The hub is the hollow output shaft of a worm gearbox: it takes 474 Nm at worst from a toothed bronze ring and passes it to the customer's shaft. That shaft is 28 mm with an 8 mm key (31.3 mm over the keyway) and runs right through. Take the ring's middle plane as z = 0. The hub ends at z = ±60. Two ball bearings, 50 mm bore and 16 mm wide, have their inner faces at z = ±30, with a 0.5 mm shim behind each. Seals sit at z = ±51 to ±59 and are pushed on from the ends; their lips run on 50 mm at about z = ±53. The ring has a 90 mm bore from z = -14 to 6 and is fitted hot. There an inner web begins, bored 60 mm, with six 9 mm holes on a 75 mm circle for M8 screws that reach 12 mm past it. Oil at up to about 80 °C; 20,000 a year.

Torque is high but the section is generous. Even counted as bored out to the keyway's corners, 35.5 mm, the 50 mm journal sees only 26 MPa at 474 Nm. Grey iron GJL-300 is enough, and sand casting on a core gives the stepped, hollow form with little to turn away.

The journals are ground to 50.01 mm and the ring's seat to 90.08 mm. That 0.08 mm is the shrink grip. A 58 mm neck makes the shoulders at z = ±29.5, where the shims rest, and passes inside the ring's 60 mm web.

The flange is 20 mm thick, from z = -14 to 6. Its face carries six M8 threads 14 mm deep, because a warm ring loosens its grip and the screws must then hold it. The keyway is broached from end to end. A long cone at each end, 1.4 mm high over 3.5 mm, leads the seal lips on.

CAD program (OpenSCAD, mm):

```openscad
// Hub.

$fn = 96;
eps = 0.01;

SEAT = 0.01;
SHIM = 0.5;  // picked at assembly, to leave its shaft 0.05 to 0.1 of end float
PITCH = 1.25;  // M8
LIP_LEAD = [1.4, 3.5];
KEY_WIDTH = 8;
KEY_DEPTH = 3.3;  // in the hub, beyond the bore
HUB_END = 60;
OUTPUT_SEAT = 30;
HUB_SHOULDER = OUTPUT_SEAT - SHIM;
WHEEL_WIDTH = 28;
HUB_BORE = 28;
HUB_NECK = 58;
HUB_SEAT = 90;
RIM_GRIP = 0.08;
HUB_FACE = 6;
RIM_SCREWS = 75;  // circle diameter
RIM_THREAD = 14;
edge = 0.5;

seat_r = (50 + SEAT) / 2;
neck_r = HUB_NECK / 2;
rim_r = (HUB_SEAT + RIM_GRIP) / 2;
HUB_BACK_FACE = -WHEEL_WIDTH / 2;

module hub_body() {
    rotate_extrude()
        polygon([
            [0, HUB_END],
            [seat_r - LIP_LEAD[0], HUB_END],
            [seat_r, HUB_END - LIP_LEAD[1]],
            [seat_r, HUB_SHOULDER],
            [neck_r - edge, HUB_SHOULDER],
            [neck_r, HUB_SHOULDER - edge],
            [neck_r, HUB_FACE],
            [rim_r - edge, HUB_FACE],
            [rim_r, HUB_FACE - edge],
            [rim_r, HUB_BACK_FACE + edge],
            [rim_r - edge, HUB_BACK_FACE],
            [neck_r, HUB_BACK_FACE],
            [neck_r, edge - HUB_SHOULDER],
            [neck_r - edge, -HUB_SHOULDER],
            [seat_r, -HUB_SHOULDER],
            [seat_r, LIP_LEAD[1] - HUB_END],
            [seat_r - LIP_LEAD[0], -HUB_END],
            [0, -HUB_END]
        ]);
}

module hub_inside() {
    r = HUB_BORE / 2;
    rotate_extrude()
        polygon([
            [0, HUB_END + eps],
            [r + edge, HUB_END + eps],
            [r + edge, HUB_END],
            [r, HUB_END - edge],
            [r, edge - HUB_END],
            [r + edge, -HUB_END],
            [r + edge, -HUB_END - eps],
            [0, -HUB_END - eps]
        ]);
}

module hub_keyway() {
    translate([0, -KEY_WIDTH / 2, -HUB_END - eps])
        cube([HUB_BORE / 2 + KEY_DEPTH, KEY_WIDTH, 2 * (HUB_END + eps)]);
}

function tap_drill(d) = round((d - PITCH + 0.01) * 10) / 10;

function drill_depth(depth) = depth + 1.6 * PITCH;

module tapped(d, depth) {
    r = tap_drill(d) / 2;
    floor_z = -drill_depth(depth);
    rotate_extrude()
        polygon([
            [0, 1],
            [d / 2, 1],
            [d / 2, -depth],
            [r, -depth],
            [r, floor_z],
            [0, floor_z - r / tan(70)]
        ]);
}

difference() {
    hub_body();
    hub_inside();  // 28 H8, for the customer's shaft
    hub_keyway();
    for (a = [30 : 60 : 330])
        rotate([0, 0, a])
            translate([RIM_SCREWS / 2, 0, HUB_FACE])
                tapped(8, RIM_THREAD);
}
```
